- Front half of a small quadcopter's camera head, which tilts from level to straight down.
- Datum: the tilt axis; x forward, y left, z up, mm. The floor is at z -18.3.
- Rear half: joins at x 0. Outline (half width, z): 9.8, -10.2; 11.6, -8.2; 11.6, 8.6; 9.2, 11.6. Its two 1.7 mm screws come forward at y ±6.6, z -6.2, and reach x 3.8.
- Trunnions of 5.6 enter both sides on the axis, as far as y ±8.2.
- Servo to be clamped between the halves: x ±3.2, y -7 to 8, z -3.4 to 10.
- Camera: 8 x 8 x 3.5, lens barrel 6.2 across, axis at z -3, ribbon at its back. It is glued in behind the face.
- A glued window with trim, 2.3 thick, covers the front, z -9.1 to 11.3. Its two 1.5 pegs sit at y ±2.2, z 8.1.
- 100,000 a year.

Three things share this half: camera, servo and bearings. Splitting the head on the tilt axis makes each trunnion hole two half rounds, so the mould opens along the lens without slides.

It is an ABS moulding with 1.1 mm walls; where the sides slope in toward the face they run from 0.9 to 1.5 mm. The front face stands at x 11.1. Behind it the camera reaches back to 6.5, which leaves 3.3 mm to the servo for the ribbon. With window and trim the front comes to 13.4. A lower corner there swings at about 16 mm from the axis, so it clears the floor at 18.3.

Two upright ribs, 8.3 mm apart, guide the camera. They and a cross rib also clamp the servo. Cut exactly to its face at x 3.2, they would only touch it, with no squeeze, and a servo slightly under size would sit loose. So each rib goes back to x 3.5 there and carries a pointed pip, 0.5 mm high, opposite a rib of the rear half. The pip reaches x 3.0, so closing the head crushes it by 0.2 mm, and the 0.3 mm left takes up a servo slightly over size. Both screws sit low, so the halves are pressed shut at the top while the screws are driven; otherwise the upper pip could hold the seam open. Two 3.5 mm bosses take the screws. With pilots that end at x 4.5, just past the screws, the bosses would be solid from there to the face, over three times as thick as the walls, and the sloping sides that they run into would show sink marks. So the pilots go on to x 9. That leaves 2.1 mm to the face, which the window hides, and 1.3 mm to the sloping side. Where boss and side first merge the plastic is still nearly 2 mm thick, and a faint mark may show there.

The face has a 6.3 mm hole for the lens and two of 1.6 mm that locate the window by its pegs.

The part in CadQuery (millimetres):

```python
"""Camera front."""

import math
import cadquery as cq

RIB = 1.0
PIN_DRAFT = 0.6
FAR = 150                      # the ribs are drawn a tenth of this to each side, then trimmed to the head
SCREW_PILOT = 1.35
PILOT_DEPTH = 4.5
BOSS_D = 3.5
LEAD_IN = 0.3
LOWER_DRAFT = 1.5
HEAD_WALL = 1.1
HEAD_SECTION = [(9.8, -10.2), (11.6, -8.2), (11.6, 1), (11.6, 8.6), (9.2, 11.6)]   # y, z at the split
FACE_SECTION = [(6.5, -9.1), (7.1, -8.2), (7.9, 1.2), (11.1, 8.1), (8.8, 11.3)]
HEAD_HALF = HEAD_SECTION[2][0]
HEAD_WAIST = 5.5
HEAD_FACE = 11.1
HEAD_SCREW = (6.6, -6.2)
HEAD_PILOT = 9                 # the pilots run on past the screws, so that the bosses don't sink the sloping sides
LENS_Z = -3
LENS_D = 6.2
PEGS, PEG_D = [(2.2, 8.1), (-2.2, 8.1)], 1.5
MODULE_WIDE = 8
SERVO_WIDE, SERVO_Y, SERVO_Z = 6.4, (-7, 8), (-3.4, 10)
PIPS = [(4.65, -2.5), (-4.65, -2.5), (0, 5.5)]                # y, z: one on each rib, opposite a rib of the rear half
PIP_HIGH, PIP_CRUSH = 0.5, 0.2                                # the servo crushes them as the head closes
RIB_END = SERVO_WIDE / 2 - PIP_CRUSH + PIP_HIGH               # the ribs stand back from the servo's face
TRUNNION_D, TRUNNION_Y, TRUNNION_PLAY = 5.6, 8.2, 0.2


def tan(degrees):
    return math.tan(math.radians(degrees))


def symmetric(half):
    """A cross-section that is symmetric about its upright axis."""
    return half + [(-y, z) for y, z in half[::-1]]


def inset(points, by):
    """The polygon with every side moved inward."""
    corners = [cq.Vector(*p) for p in points]
    way = math.copysign(1, sum(a.cross(b).z for a, b in zip(corners, corners[1:] + corners[:1])))
    inward = [cq.Vector(0, 0, way).cross(b - a).normalized() for a, b in zip(corners, corners[1:] + corners[:1])]
    moved = [p + (inward[k - 1] + inward[k]) * (by / (1 + inward[k - 1].dot(inward[k]))) for k, p in enumerate(corners)]
    return [(p.x, p.y) for p in moved]


def placed(solid, points):
    """Copies of an upright solid, turned to stand along x at the points y, z."""
    return cq.Workplane("YZ").pushPoints(points).eachpoint(lambda loc: solid.moved(loc), True)


def pilot(depth=PILOT_DEPTH):
    """The cored hole for a thread-forming screw, with its lead-in and draft; it has its size half way down the thread."""
    r = lambda h: SCREW_PILOT / 2 + (PILOT_DEPTH / 2 - h) * tan(PIN_DRAFT)
    steps = [(0, 0), (r(0) + LEAD_IN, 0), (r(LEAD_IN), LEAD_IN), (r(depth), depth), (0, depth)]
    return cq.Workplane("XZ").polyline(steps).close().revolve(360, (0, 0), (0, 1)).val()


def head_front_body(depth=0):
    split_line = inset(symmetric(HEAD_SECTION), depth)
    face = inset(symmetric(FACE_SECTION), min(depth, 1))
    return (
        cq.Workplane("YZ")
        .polyline(split_line).close()
        .workplane(offset=HEAD_WAIST)
        .polyline(inset(split_line, HEAD_WAIST * tan(LOWER_DRAFT))).close()
        .workplane(offset=HEAD_FACE - depth - HEAD_WAIST)
        .polyline(face).close()
        .loft(ruled=True)
    )


def head_fittings(start, reach):
    """Ribs that cradle servo and camera."""
    rib_y = MODULE_WIDE / 2 + 0.15 + RIB / 2
    plane = cq.Workplane("YZ", origin=(start, 0, 0))
    uprights = (
        plane.pushPoints([(rib_y, 0), (-rib_y, 0)])
        .rect(RIB, FAR / 5)
        .extrude(reach - start, taper=-PIN_DRAFT)
    )
    crossbar = (
        plane.pushPoints([(0, 5 + RIB / 2)])
        .rect(FAR / 5, RIB)
        .extrude(reach - start, taper=-PIN_DRAFT)
    )
    return uprights.union(crossbar)


def servo_box(play=0):
    """The servo's room between the ribs, with play across; toward the face it goes on to the ribs' ends, and pips bridge the gap."""
    return (
        cq.Workplane("YZ", origin=(-SERVO_WIDE / 2, 0, 0))
        .center(sum(SERVO_Y) / 2, sum(SERVO_Z) / 2)
        .rect(SERVO_Y[1] - SERVO_Y[0] + 2 * play, SERVO_Z[1] - SERVO_Z[0] + 2 * play)
        .extrude(SERVO_WIDE / 2 + RIB_END)
    )


def trunnion_holes():
    start = TRUNNION_Y - 0.5
    return (
        cq.Workplane("XZ")
        .workplane(offset=start)
        .circle((TRUNNION_D + TRUNNION_PLAY) / 2)
        .extrude(HEAD_HALF + 1 - start)
        .mirror("XZ", union=True)
    )


head_screws = [HEAD_SCREW, (-HEAD_SCREW[0], HEAD_SCREW[1])]
wall_x = HEAD_FACE - HEAD_WALL

boss = cq.Solid.makeCone(BOSS_D / 2, BOSS_D / 2 + HEAD_FACE * tan(PIN_DRAFT), HEAD_FACE)
pip = cq.Solid.makeCone(
    RIB / 2, RIB / 2 - PIP_HIGH * tan(40), PIP_HIGH, cq.Vector(0, 0, RIB_END), cq.Vector(0, 0, -1)
)
fittings = (
    head_fittings(1, HEAD_FACE)
    .union(placed(boss, head_screws))
    .intersect(head_front_body(HEAD_WALL / 2))
    .cut(servo_box(0.05))
    .union(placed(pip, PIPS))
)

openings = (
    cq.Workplane("YZ", origin=(wall_x, 0, 0))
    .pushPoints([(0, LENS_Z)])
    .circle(LENS_D / 2 + 0.05)
    .pushPoints(PEGS)
    .circle(PEG_D / 2 + 0.05)
    .extrude(HEAD_WALL)
)

result = (
    head_front_body()
    .cut(head_front_body(HEAD_WALL))
    .union(fittings)
    .cut(trunnion_holes())
    .cut(placed(pilot(HEAD_PILOT), head_screws))
    .cut(openings)
)
```
